- Covers an 880 mm long wire duct in a control cabinet. Fitters take it off and put it back by hand, without tools, for the life of the machine.
- Datum: the duct's middle on its panel; x right, z out.
- Duct: 100 mm wide. Near the front its walls step in to 95.8 mm over their outer faces. A barb on each wall widens that to 97 mm from z 75 to 76.5, then slopes back to the wall's top at z 78.5.
- The walls are split into fingers, 2 mm thick and free from z 13 up.
- The cabinet's front frame, with its door gasket, covers everything beyond x 426. The frame's rear face is at z 108. The duct ends at x 440, so the lid must come forward first and then slide left.
- The door switch hangs in front of the duct's upper edge, from x -213 to -179 and from 18 mm above the duct's middle upward. The tips of its screws reach back to z 103.
- 400 V wiring behind it, air up to 40 °C.
- 150 a year.

The lid is a shallow PVC channel, sawn from profile to the duct's 880 mm. It insulates, and has the same section all along, so it snaps on at any point.

- **Section:** 100 mm wide and 1.5 mm thick, flush with the duct's sides. The face rests on the wall tops at z 78.5.
- **Snap:** each leg has a 0.6 mm barb that hooks under the duct's barb at z 75. A slope on its leading side pushes the fingers in. Its rear side slopes too, from the full 0.6 mm at z 74 to nothing at z 75, so a pull pushes them in again and frees the lid. A square one would lock under the duct's barb, whose underside is square: the fingers would have to be pressed in all along both sides.
- **What bends:** mostly the duct's long fingers, not the short legs. Bent 0.6 mm at 62 mm from the root, a 2 mm finger is strained 1.5 × 2 × 0.6 / 62² = 0.05%, so the plastic stands being opened again and again. At PVC's 3000 MPa, a finger, 12 mm wide between the wire slots, takes 3000 × 12 × 2³ × 0.6 / (4 × 62³) = 0.18 N. All 86 take 16 N, and on the barb's 31° rear slope, with friction of 0.4 (22°), that is a pull of 16 × tan 53°, about 21 N: a hand does it, and with less from one end.
- **Legs:** 8 mm deep. The lid is free after 6.5 mm of forward travel. There are 28 mm between it and the frame, and 23 mm between it and the door switch's screws, so it can then slide left, by at least 14 mm. Straight out, its upper 32 mm would strike the switch: tip the lower edge forward, and draw the lid down and out under it.

The part in FreeCAD (millimetres):

```python
"""Top duct lid. Its front face is z = 0 here, and lies 80 mm in front of the panel."""

import FreeCAD as App
import Part
from FreeCAD import Vector

LID_WALL, LID_LEG, LID_BARB = 1.5, 8, 0.6


def mirrored(half):
    return half + [(-y, z) for y, z in half[::-1]]


def lid_section(w):
    """The barbs slope on both sides: the lid snaps on, and a pull frees it."""
    a = w / 2
    inner = a - LID_WALL
    return mirrored([(a - LID_BARB, 0), (a, -LID_BARB), (a, -LID_LEG), (inner, -LID_LEG), (inner - LID_BARB, -6), (inner, -5), (inner, -LID_WALL)])


length, w = 880, 100

points = [Vector(-length / 2, y, z) for y, z in lid_section(w)]
section = Part.Face(Part.makePolygon(points + points[:1]))
lid = section.extrude(Vector(length, 0, 0))

result = lid
Part.show(result)
```
